A robot's base axis is stopped by a swinging lever. This part carries the lever on the base and catches it. The datum is the centre of the base's pad: x points away from the robot's axis, y along the pad.

1. The pad is 44 × 136 mm. It has M10 threads at x −8, y ±55, and 12 mm dowels standing 17 mm high at x 11, y ±55.
2. The lever turns on a 12 mm shoulder screw with a 16 mm long M10 thread, at x 7, y 0. The pad is relieved 6 mm deep there. The lever's arm is 18 mm wide and 15 mm high, and rests toward −x.
3. Two buffers, 24 mm across, 20 mm high and held by M8 screws, meet the lever at 36° to either side. Solid metal meets it at 42°.
4. In a runaway the lever strikes with about 52 kN. This part must stay whole.
5. A pin sweeps a 173 mm radius about x −196.

We need 500 a year.

The blow goes sideways into the base, so I make one solid block: C45 flat bar, 40 × 132 × 33 mm, milled in two set-ups and blackened.

A channel 73 mm wide leaves a 12 mm floor and a tall block at each end. The channel's inner corner, at x −20 and y 36.5, is what the lever's flank meets at 42°. The floor holds the M10 pivot thread and the two M8 buffer threads.

The buffers stand at x 2.4, y ±29.3, where the lever touches them at 36°. Each needs a 27 mm nook cut into the end block.

Two reamed 12 mm holes put the force into the dowels. The blow lands off their middle, so one carries more than half of it, and a test must show that it holds. The M10 screws only hold the block down, with their heads sunk 10.5 mm. The front edge clears the sweeping pin by 3 mm.

The model, in CadQuery:

```python
"""Stop bracket."""

import math
import cadquery as cq


def sin(degrees):
    return math.sin(math.radians(degrees))


def cos(degrees):
    return math.cos(math.radians(degrees))


CLEARANCE = {10: 11}
COUNTERBORE = {10: 18}

STOP_X = 196
STOP_SCREWS, STOP_DOWELS, STOP_DOWEL = [(-8, -55), (-8, 55)], [(11, -55), (11, 55)], 12
DOG_PIVOT = 203
BUFFER_D = 24
BUFFER_SCREW = 8
BRACKET, BRACKET_H, BRACKET_FLOOR, BRACKET_GAP, BRACKET_SUNK = (40, 132), 33, 12, 73, 10.5
DOG_W = 18
DOG_SWING = 36
DOG_BUFFER_AT = 21
DOG_BUFFERS = [(DOG_PIVOT - STOP_X - DOG_BUFFER_AT * cos(DOG_SWING) + aside * sin(DOG_SWING), s * (DOG_BUFFER_AT * sin(DOG_SWING) + aside * cos(DOG_SWING)))
               for aside in [(DOG_W + BUFFER_D) / 2] for s in (-1, 1)]

result = (
    cq.Workplane("XY")
    .box(*BRACKET, BRACKET_H, centered=(True, True, False))
    .edges("|Z")
    .fillet(4)
    .faces(">Z")
    .workplane(origin=(0, 0, BRACKET_H))
    # gap
    .rect(BRACKET[0] + 24, BRACKET_GAP)
    .cutBlind(BRACKET_FLOOR - BRACKET_H)
    # buffer's nook
    .pushPoints(DOG_BUFFERS)
    .circle((BUFFER_D + 3) / 2)
    .cutBlind(BRACKET_FLOOR - BRACKET_H)
    # screws
    .pushPoints(STOP_SCREWS)
    .cboreHole(CLEARANCE[10], COUNTERBORE[10], BRACKET_SUNK)
    # dowels
    .pushPoints(STOP_DOWELS)
    .hole(STOP_DOWEL)
    # pivot
    .pushPoints([(DOG_PIVOT - STOP_X, 0)])
    .hole(10)
    # buffers
    .pushPoints(DOG_BUFFERS)
    .hole(BUFFER_SCREW)
)
```
